Lower lip for a talking robot head, made as two halves. Each half sits on the front end of a thin arm that swings sideways, and one part should do for both sides.

The arm ends in a square tenon, 3.5 x 3.5 mm and 2.8 mm long, pointing forward. Measure from its centre. When the lips are drawn together the tenons are 21.4 mm apart, so go no further than 10 mm toward the middle. The upper lip comes down close above, so stay within 6 mm upward. Outward and downward there is room.

It should read as a lip from the front, fuller in the middle of the mouth than at the corner. If the jaw closes on a finger, up to 12 N bears on one half, up or down. Keep it light, because it hangs at the end of a long lever. Four a year.

The half lip is a small tapered bar, 18 mm long, 9 mm high at the inner end and 4.8 mm at the corner of the mouth. It reaches 9 mm toward the middle and 4.5 mm upward, inside both limits, and leaves a gap of about 3 mm between the halves when they are drawn together.

The taper is the same above and below the centre line, and so is the square socket. Turned over by 180 degrees, the same part fits the other side with its full end again at the middle.

It is 4.5 mm thick. The socket, 3.8 mm square and 3 mm deep, gives the tenon 0.15 mm a side for glue and leaves 1.5 mm of face in front. The square form keeps the paddle from turning when 12 N lands on one end.

It is printed solid in PLA on its face, socket upward, so no support is needed. Corners have a 1 mm radius and the front edge a 0.4 mm chamfer.

The model, in OpenSCAD:

```openscad
// Lower paddle.

$fn = 96;

LEAD_IN = 0.4;
PUSH_PLAY = 0.15;  // the play is on each side, between printed pieces
LIP_BAR = 3.5;
LOWER_PADDLE_L = 18;
PADDLE_WIDE = 9;
PADDLE_NARROW = 4.8;
PADDLE_T = 4.5;
TENON_L = 3;
CORNER_R = 1;
eps = 0.01;

// The paddle's face with rounded corners, drawn in by inset.
module face(inset = 0) {
    length = LOWER_PADDLE_L;
    offset(r = CORNER_R - inset)
        offset(delta = -CORNER_R)
            polygon([
                [length / 2, PADDLE_WIDE / 2],
                [-length / 2, PADDLE_NARROW / 2],
                [-length / 2, -PADDLE_NARROW / 2],
                [length / 2, -PADDLE_WIDE / 2]
            ]);
}

module paddle() {
    translate([-PADDLE_T, 0, 0])
        rotate([90, 0, 90])
            hull() {
                linear_extrude(PADDLE_T)
                    face(LEAD_IN);
                translate([0, 0, LEAD_IN])
                    linear_extrude(PADDLE_T - LEAD_IN)
                        face();
            }
}

// The square socket for the tenon, open at x = 0.
module socket() {
    side = LIP_BAR + 2 * PUSH_PLAY;
    translate([-TENON_L, -side / 2, -side / 2])
        cube([TENON_L + eps, side, side]);
}

difference() {
    paddle();
    socket();
}
```
